- Carries the swinging tube of a pole fuse under a porcelain post.
- Datum: post axis; height zero is the underside of a 32 mm wide copper terminal, against which two M8 screws, 9.5 mm ahead and behind, clamp the bracket. A 5 mm backing plate reaches 34 mm forward.
- Porcelain: radius 33 mm, from 21.5 mm up; its sheds reach 48 mm, from 37.5 mm up.
- Trunnions: 126 mm forward, 2.5 mm up; 10 mm thick, 5 mm across flats, 44 mm over the ends. They lift out only while the tube hangs, about 148° from closed.
- Toggle between them: 36 mm wide.
- Toggle pin: 5 mm thick, 45 mm long, 137 mm forward, 31.8 mm up when closed. It kicks up with 2 kN for milliseconds.
- A 19 mm wide flipper sweeps 45 mm round the trunnions when open.
- Rubber bumper: 6 mm stem, 56 mm forward.
- Outdoors; 20,000 a year.

Both trunnions and the kicking pin need a wall on each side, so the bracket is a channel: S600MC sheet, 2.5 mm thick, stamped, bent and galvanised. At 42 mm outside it leaves the toggle 0.5 mm a side, and shaft and pin bear on the whole cheek.

Keyholes of 10.5 mm hold the trunnions. Their throats are 7.7 mm wide: a full 10 mm can't pass, but the flats can when they line up in the hanging position.

Beaks stand 0.5 mm above the pin and catch the kick. The cheeks are low under the porcelain and rise in front of it. At the front screw they stand 21 mm above the web's underside, which clears the porcelain by 3 mm. The backing plate is thin and only clamped on, so it takes little of the bending: 2 kN x 127.5 mm over 0.53 cm³ gives at most about 480 MPa. S355 would yield there at 355 MPa, so the sheet is S600MC, which yields at 600 MPa and still bends to an inside radius of one thickness. Cheeks of 18 mm would have only 0.39 cm³ at the screw, and up to 650 MPa would bend even this steel. Just ahead of the backing plate the cheeks are higher, and 2 kN x 103 mm over 0.63 cm³ gives about 330 MPa. A fault test must still show whether the short pulse bends them.

The web is notched for the flipper from 79 mm forward, 24 mm wide and opening to 32 mm. The screw holes are a close 8.4 mm to keep the hinge in line, and a 6.5 mm hole takes the bumper.

The part in CadQuery (millimetres):

```python
"""Hinge bracket. Forward is -Y, and z = 0 is the web's underside, 2.5 mm below the brief's zero.

HINGE_Z, HINGE_FLOOR and HINGE_TOP count from a level 14 mm below the web's underside.
"""

from math import atan2, cos, degrees, hypot, radians, sin
import cadquery as cq

SIDE = cq.Plane(origin=(0, 0, 0), xDir=(0, -1, 0), normal=(-1, 0, 0))


def polar(r, angle, centre=(0, 0)):
    return centre[0] + r * cos(radians(angle)), centre[1] + r * sin(radians(angle))


BOLT_U = (-9.5, 9.5)
BOLT_HOLE = 8.4
HINGE_U, HINGE_Z, LEAN = 126, 19, 4  # the reach from the insulator
PIVOT = (9, 30)
PIVOT_D = 5
SHAFT_D = 10
HINGE_W, HINGE_T = 42, 2.5  # S600MC sheet: S355 would yield at the front screw
HINGE_TOP = 58.5
HINGE_FLOOR = 14
HINGE_WEB, NOTCH_U, NOTCH_W = (-44, 100), 79, 24  # the web runs on in two gussets beside the flipper's way
KEYHOLE_D = 10.5
THROAT = 75
THROAT_WALLS = (-4.7, 3)
BEAK_GAP, BEAK_L = 0.5, 10  # the beaks lie over the toggle pin and take the recoil
STEM_U = 56
STEM_HOLE = 6.5
HOOK_Z, CHEEK_H = HINGE_Z - HINGE_FLOOR, HINGE_TOP - HINGE_FLOOR
HOOK, PIN_LEAN = (HINGE_U, HOOK_Z), degrees(atan2(PIVOT[1], PIVOT[0])) - LEAN
KEYHOLE = (HINGE_U, HOOK_Z + (KEYHOLE_D - SHAFT_D) / 2)
BEAK = [polar(along, PIN_LEAN - 90, polar(hypot(*PIVOT) + PIVOT_D / 2 + BEAK_GAP, PIN_LEAN, HOOK)) for along in (BEAK_L, -4.5)]
REAR_WALL, FRONT_WALL = ([polar(along, THROAT, polar(side, THROAT - 90, HOOK)) for along in ends] for side, ends in zip(THROAT_WALLS, ((20, 0), (0, 7))))
HINGE_CHEEK = [(HINGE_WEB[0], 5), (HINGE_WEB[0], 21, 4), (28, 21, 8), (55, 28, 20), (NOTCH_U, 28, 12), (HINGE_WEB[1], CHEEK_H, 8), (BEAK[0][0], CHEEK_H, 7),
               (*BEAK[0], 2), (*BEAK[1], 2), (BEAK[1][0], HOOK_Z + 27.5, 2), (*REAR_WALL[0], 8), REAR_WALL[1], FRONT_WALL[0], (*FRONT_WALL[1], 1.5),
               (HINGE_U + 14, HOOK_Z + 7.5, 3), (HINGE_U + 14, HOOK_Z - 12, 11), (HINGE_U, HOOK_Z - 12, 6), (HINGE_U - 13, -HINGE_FLOOR, 6),
               (HINGE_WEB[1] + 4, -HINGE_FLOOR, 5), (HINGE_WEB[1] + 4, 7, 1.5), (HINGE_WEB[1], 7, 1.5), (HINGE_WEB[1], 5)]
NOTCH = [(HINGE_W / 2 - 2 * HINGE_T, HINGE_WEB[1]), (NOTCH_W / 2, NOTCH_U, 2)]


def outline(corners):
    """A face through corners (x, y) or (x, y, radius)."""
    points = [c[:2] for c in corners]
    face = cq.Sketch().polygon([*points, points[0]])
    for x, y, *r in corners:
        if r:
            face = face.vertices(cq.selectors.NearestToPointSelector((x, y, 0))).fillet(r[0]).reset()
    return face


def mirrored(half):
    return half + [(-x, *rest) for x, *rest in reversed(half)]


def channel(width, t, web, cheek):
    """A web on z = 0 with two cheeks bent up at a radius of one thickness."""
    flat = width / 2 - 2 * t
    left, right = (-flat, 2 * t), (flat, 2 * t)
    strip = (
        cq.Workplane("XZ", origin=(0, -web[0], 0))
        .moveTo(-width / 2, 2 * t)
        .threePointArc(polar(2 * t, 225, left), (-flat, 0))
        .lineTo(flat, 0)
        .threePointArc(polar(2 * t, 315, right), (width / 2, 2 * t))
        .lineTo(width / 2 - t, 2 * t)
        .threePointArc(polar(t, 315, right), (flat, t))
        .lineTo(-flat, t)
        .threePointArc(polar(t, 225, left), (t - width / 2, 2 * t))
        .close()
        .extrude(web[1] - web[0])
    )
    side = cq.Workplane(SIDE).workplane(offset=width / 2 - t).placeSketch(outline(cheek)).extrude(t)
    return strip.union(side).union(side.mirror("YZ"))


notch = (
    cq.Workplane("XY")
    .placeSketch(outline(mirrored([(x, -u, *r) for x, u, *r in NOTCH])))
    .extrude(HINGE_T, both=True)
)

result = (
    channel(HINGE_W, HINGE_T, HINGE_WEB, HINGE_CHEEK)
    .cut(notch)
    .copyWorkplane(cq.Workplane(SIDE).workplane(offset=HINGE_W / 2))
    .pushPoints([KEYHOLE])
    .hole(KEYHOLE_D)
    .copyWorkplane(cq.Workplane("XY", origin=(0, 0, HINGE_T)))
    .pushPoints([(0, -u) for u in BOLT_U])
    .hole(BOLT_HOLE)
    .pushPoints([(0, -STEM_U)])
    .hole(STEM_HOLE)
)
```
